This is the housing of the oil damper that controls the swing of a prosthetic knee. Measured from its lower pivot, a 5 mm pin between lugs 8.6 mm apart, the damper's axis runs up to the rod's eye, which comes down to 53 mm; the body and the rod's screwed-in guide must stay below that. A 10 mm piston on a 5 mm rod moves 10 mm down and 1.6 mm up from 20.9 mm, with oil at up to 350 bar. Bending and straightening need separate needle valves, set from the right and the left with a key over eight marks. The rod's displaced oil needs a sprung store. A 1.2 mm port from the bore to this store, 24.25 mm up, must let each swing start freely until a piston ring covers it. In deep bending the front passes into a hatch 28.6 mm wide. -20 to 50 °C; 1,500 a year.

Everything that holds oil goes into one block of 7075-T6, so there are no pipes to leak. It is 27 mm wide, to pass the hatch, and its neck ends at 48.5 mm, with an M12 x 1 thread for the rod's guide. The eye is 8 mm wide, with 2.5 mm of metal round a 7 mm bush seat: a pull of 2.1 kN on 40 mm² is about 52 MPa.

The valves lie across the block ahead of the bore, one above the other, each with its seat and check ball in one stepped hole. Between them a 10 mm reservoir bore takes the rod's 196 mm³ with 2.5 mm of plunger travel. A gallery drilled from below joins all three. The port for the free start is drilled from the front, through the reservoir into the main bore, and a pressed-in ball shuts its mouth. Only about 1.5 mm of metal parts reservoir and main bore, which needs a proof test.

The main bore is reamed after its ports are drilled, so no burr meets the piston's seals, then hard anodised and honed. Eight marks round each valve are milled in.

The part in build123d (millimetres):

```python
"""Cylinder body."""

import math
from build123d import *

EYE_PIN = 5
EYE_BUSH = (EYE_PIN, 7, 8)
COARSE, JIG_POINT = {1.6: 0.35, 3: 0.5, 4: 0.7, 5: 0.8}, 118  # thread pitches; point angle of the drills that run in a jig
LEAD = 0.3
BORE = 10
BORE_END = 9
PISTON_W = 20.9
BYPASS, BYPASS_D = PISTON_W + 3.35, 1.2
BLOCK, BLOCK_TOP, BLOCK_BOTTOM, BLOCK_FRONT, BLOCK_LOW_FRONT = 13.5, 34.8, 3.2, 17.8, 15.2
BARREL_OUT, NECK_D, NECK_TOP, NECK_EDGE, DAMPER_EYE_R, DAMPER_EYE = 8.2, 15, 48.5, 0.5, 6, 4
GLAND_THREAD = 12
GLAND_DEPTH = 7.5
FILL_THREAD = 4
FILL_TAP = (4.1, 5.2)
GALLERY = (2.5, 26.8)
VALVE_U, VALVES = 10.5, ((11.6, -1), (29.6, 1))  # forward of the axis; then height above the lower pivot and side: flexion on the right, extension on the left
VALVE_BORE = 5
VALVE_THREAD = 4
VALVE_PITCH = 0.5
VALVE_TOP = 1.7
TICKS, TICK_START, TICK_STEP, TICK_R, TICK_L, TICK_DEPTH, SCALE = 8, -104, 24, 4.7, 0.8, 0.12, {-1: 180, 1: 130}
LIMIT_D, LIMIT_L, LIMIT_R, LIMIT_AT = 1.5, 4, 3.9, 90  # a pin in the dial's notch keeps the needle between marks 1 and 8, never shut and never out
LIMIT_HOLE = (LIMIT_D, LIMIT_L - VALVE_TOP + 0.2)
VALVE_SEAT = 2.6
SEAT_D = 3.3
ORIFICE = 1.5
PORT_Y = 3.4
PORT_SHIFT = 1
PORT_BALL = 2.5
SEAT_NOSE = 0.5
CHECK_BALL = 2
CHECK_POCKET = ((CHECK_BALL + 0.7, BLOCK + 3.2), (CHECK_BALL + 0.1, BLOCK + 4.5), (1.8, BLOCK + 7.5))
RESERVOIR, RESERVOIR_D, RESERVOIR_END, PLUG_D, PLUG_L = (11.2, 20.4), 10, 1.8, 10.6, 2.4
CUP_L = 8
VALVE_HOLE = ((VALVE_BORE, 5.4), (VALVE_THREAD, 9.3), (VALVE_THREAD - VALVE_PITCH, BLOCK - VALVE_SEAT), (SEAT_D, BLOCK + VALVE_SEAT - SEAT_NOSE),
              (SEAT_D - 0.15, BLOCK + VALVE_SEAT), *CHECK_POCKET)  # seal, needle, seat and its shoulder, check ball
CYLINDER_HOLE = ((GLAND_THREAD, GLAND_DEPTH), (GLAND_THREAD - 1, GLAND_DEPTH + 1.6), (BORE, NECK_TOP - BORE_END), (BORE - 0.2, NECK_TOP - BORE_END + 0.6))
RESERVOIR_HOLE = ((PLUG_D, PLUG_L), (RESERVOIR_D, BLOCK - RESERVOIR_END), (RESERVOIR_D - 1, BLOCK - RESERVOIR_END + CUP_L + 0.5))
PORT_PLUG = (PORT_BALL - 0.05, PORT_BALL + 0.2)
PORT_END = 3


def polar(origin, length, angle):
    return origin[0] + length * math.cos(math.radians(angle)), origin[1] + length * math.sin(math.radians(angle))


def contour(nodes, plane):
    """A face of tangent lines and arcs, run anticlockwise. A node is a corner (x, y, radius) or a boss ((x, y), radius)."""
    discs = [(Vector(*n[0]), n[1]) if len(n) == 2 else (Vector(*n[:2]), 0) for n in nodes]
    spans = []
    for (p, r), (q, s) in zip(discs, discs[1:] + discs[:1]):
        way = (q - p).normalized().rotate(Axis.Z, math.degrees(math.asin((r - s) / (q - p).length)))
        out = Vector(way.Y, -way.X)
        spans.append([p + out * r, q + out * s, way])
    for node, before, after in zip(nodes, spans[-1:] + spans, spans):
        if len(node) == 3:
            back = node[2] * math.tan(math.radians(before[2].get_angle(after[2]) / 2))
            before[1], after[0] = before[1] - before[2] * back, after[0] + after[2] * back
    edges = []
    for (start, end, way), after in zip(spans, spans[1:] + spans[:1]):
        assert (end - start).dot(way) > 0, f"the radii overlap near {start}"
        edges.append(Edge.make_line(start, end))
        if (after[0] - end).length > 1e-6:
            edges.append(Edge.make_tangent_arc(end, way, after[0]))
    return plane * Face(Wire(edges))


def side(nodes, y=0):
    return contour(nodes, Plane.XZ.offset(-y))


def plan(nodes, z):
    return contour(nodes, Plane.XY.offset(z))


def lathe(*points):
    """Half of a turned section, (radius, z)."""
    return Plane.XZ * Face(Wire.make_polygon([(r, z) for r, z in points]))


def across(pivot, y, hand, turn=0):
    """A place on a pivot's axis, y from the middle on the side hand (-1 right, 1 left), with z pointing outward and x turned from forward."""
    return Plane((pivot[0], hand * y, pivot[1]), (math.cos(math.radians(turn)), 0, math.sin(math.radians(turn))), (0, hand, 0)).location


def bore(*steps, lead=LEAD):
    """A stepped hole down from z = 0: (diameter, depth) for each step, with a lead-in."""
    r = steps[0][0] / 2
    points, top = [(0, 1), (r + lead, 1), *([(r + lead, 0)] if lead else [])], lead if lead else -1
    for d, depth in steps:
        points += [(d / 2, -top), (d / 2, -depth)]
        top = depth
    return Solid.revolve(lathe(*dict.fromkeys(points), (0, -top)), 360, Axis.Z)


def drilled(d, depth, point=140):
    """A hole down from z = 0 that ends in the drill's point."""
    return Solid.revolve(lathe((0, 0), (d / 2, 0), (d / 2, -depth), (0, -depth - d / 2 / math.tan(math.radians(point / 2)))), 360, Axis.Z)


def tapped(d, thread, drill, point=140):
    return bore((d, thread), lead=0) + drilled(d - COARSE[d], drill, point)


def cut(tool, *places):
    for place in places:
        add(place * tool, mode=Mode.SUBTRACT)


def both(pivot, y, turn=0):
    return [across(pivot, y, hand, turn) for hand in (-1, 1)]


PORTS = [(Pos(front, y, w + shift) * Rot(0, 90, 0), ORIFICE) for (w, _), front, shift in zip(VALVES, (BLOCK_LOW_FRONT, BLOCK_FRONT), (-PORT_SHIFT, PORT_SHIFT)) for y in (-PORT_Y, PORT_Y)]
PORTS += [(Pos(BLOCK_FRONT, 0, BYPASS) * Rot(0, 90, 0), BYPASS_D)]
SCALES = [across((VALVE_U, w), BLOCK, hand, SCALE[hand]) for w, hand in VALVES]
LIMITS = [scale * Pos(*polar((0, 0), LIMIT_R, LIMIT_AT)) for scale in SCALES]


def seal_lead(d, depth):
    """The 30 degree cone under a counterbore that leads an O-ring into its bore."""
    return Solid.revolve(lathe((0, -depth), (d / 2, -depth), (d / 2 - 1, -depth - 1 / math.tan(math.radians(30))), (0, -depth - 1 / math.tan(math.radians(30)))), 360, Axis.Z)


outline = (((0, 0), DAMPER_EYE_R), (DAMPER_EYE_R + 0.5, BLOCK_BOTTOM, 2.2), (13.3, BLOCK_BOTTOM, 0.8), (BLOCK_LOW_FRONT, 9, 3), (BLOCK_LOW_FRONT, 14.6, 2.2), (BLOCK_FRONT, 17, 2), (BLOCK_FRONT, BLOCK_TOP, 3.8), (-10, BLOCK_TOP, 0), (-10, 19, 0))
with BuildPart() as body:
    extrude(plan((((0, 0), BARREL_OUT), (5.5, -BLOCK, 2), (20, -BLOCK, 0), (20, BLOCK, 0), (5.5, BLOCK, 2)), -8), amount=50)
    extrude(side(outline), amount=BLOCK + 1, both=True, mode=Mode.INTERSECT)
    for hand in (-1, 1):  # room for the bracket's lugs
        extrude(side(((-12, -8, 0), (20, -8, 0), (20, BLOCK_BOTTOM, 0), (7, BLOCK_BOTTOM, 0), (3, 6.5, 4), (-12, 6.5, 0)), hand * DAMPER_EYE), amount=12, dir=(0, hand, 0), mode=Mode.SUBTRACT)
    with Locations((0, 0, BLOCK_TOP)):
        Cylinder(NECK_D / 2, NECK_TOP - BLOCK_TOP, align=(Align.CENTER, Align.CENTER, Align.MIN))
    chamfer(body.edges().group_by(Axis.Z)[-1], NECK_EDGE)
    cut(bore(*CYLINDER_HOLE, lead=0), Pos(0, 0, NECK_TOP))
    cut(seal_lead(*CYLINDER_HOLE[1]), Pos(0, 0, NECK_TOP))
    cut(bore((EYE_BUSH[1], DAMPER_EYE + 1)), *both((0, 0), DAMPER_EYE))
    for port, d in PORTS:
        cut(bore(PORT_PLUG, (d, port.position.X - PORT_END), lead=0), port)
    cut(bore(*VALVE_HOLE), *SCALES)
    cut(bore(LIMIT_HOLE, lead=0), *LIMITS)
    for scale in SCALES:
        with BuildSketch(Plane(scale)):  # marks 1 to 8
            with PolarLocations(TICK_R, TICKS, TICK_START, TICK_STEP * TICKS):
                SlotOverall(TICK_L, 2 * TICK_DEPTH)
        extrude(amount=-TICK_DEPTH, mode=Mode.SUBTRACT)
    cut(bore(*RESERVOIR_HOLE) + seal_lead(*RESERVOIR_HOLE[0]), across(RESERVOIR, BLOCK, 1))
    cut(tapped(FILL_THREAD, *FILL_TAP, JIG_POINT) + drilled(*GALLERY, JIG_POINT), Pos(VALVE_U, 0, BLOCK_BOTTOM) * Rot(180, 0, 0))  # gallery from valve to valve through the reservoir

result = body.part
```
